A camera looks out through a sapphire window, 24 across, that lies on an O-ring of 18 bore. Something must press it down and stay removable, because scratched windows are replaced. Zero is the window's outer face; outward is plus. Round it is a bore threaded M26 x 0.5, up to 3.6. There the bore's wall ends, 28 across, and a glass ring begins, flush with it. Bright LEDs shine out through that glass at a radius of 17, and none of their light may reach the window. The lens cover's front is at 4.8; staying within 5 keeps the part from being knocked. Gas inside pushes the window out with about 30 N. Sewage outside. We make 150 a year.

One turned ring can clamp the window and shade it. The lower 2.3 mm carries the M26 x 0.5 thread, which holds 30 N easily, and a relief above it lets the thread run out. The ring's foot presses on the window between 18 and the window's edge at 24, right over the O-ring, so the sapphire is squeezed and not bent.

On top is a brim, 30 across and 1 thick. Its underside is at 3.8, so it passes 0.2 above the wall and the edge of the lamp's glass without touching, and the ring tightens on the window alone. It covers the joint where light would cross. The bore widens from 18 to 22, so it stays out of the picture, and the ring is blackened so that it throws no glare into the lens.

The ring is to be turned from 316L stainless. 303 cuts more easily, but its sulphides start pits in sewage, worst in the wet thread, and rust there would hold the ring fast when a window must be replaced. The lens cover, drawn in 303 like the ring, carries the other half of that thread, so it must change to 316L too. Anti-seize paste keeps the thread from galling. Two 1.5 mm holes take a pin spanner, and the front ends flush at 4.8.

The model, in OpenSCAD:

```openscad
// Window ring. Screws into the bezel and presses the window on its O-ring. It stands over the lamp's glass, and shades the window from it.

$fn = 96;
eps = 0.01;

BARREL_FRONT = -30;
LENS_X = -39;
PORT_THREAD = 26;

BEZEL_L = BARREL_FRONT - LENS_X;
PORT_T = 2;
PORT_Z = 2.2;
HOOD_L = BEZEL_L - PORT_Z - PORT_T;
HOOD_THREAD = 2.3;
HOOD_BORE = [18, 22];
HOOD_FLANGE = [30, 1];  // diameter, thickness
PIN_HOLE = [1.5, 0.7];  // diameter, depth
CHAMFER = 0.3;

brim = HOOD_L - HOOD_FLANGE[1];

// The sketch that is revolved about z.
module half_section() {
    polygon([
        [HOOD_BORE[0] / 2, 0],
        [PORT_THREAD / 2 - CHAMFER, 0],
        [PORT_THREAD / 2, CHAMFER],
        [PORT_THREAD / 2, HOOD_THREAD],
        [(PORT_THREAD - 0.8) / 2, HOOD_THREAD],
        [(PORT_THREAD - 0.8) / 2, brim],
        [HOOD_FLANGE[0] / 2, brim],
        [HOOD_FLANGE[0] / 2, HOOD_L - CHAMFER],
        [HOOD_FLANGE[0] / 2 - CHAMFER, HOOD_L],
        [HOOD_BORE[1] / 2, HOOD_L],
        [HOOD_BORE[0] / 2, 1]
    ]);
}

// for a pin spanner
module window_ring_holes() {
    for (a = [0, 180])
        rotate([0, 0, a])
            translate([PORT_THREAD / 2, 0, HOOD_L - PIN_HOLE[1]])
                cylinder(d = PIN_HOLE[0], h = PIN_HOLE[1] + eps);
}

difference() {
    rotate_extrude() half_section();
    window_ring_holes();
}
```
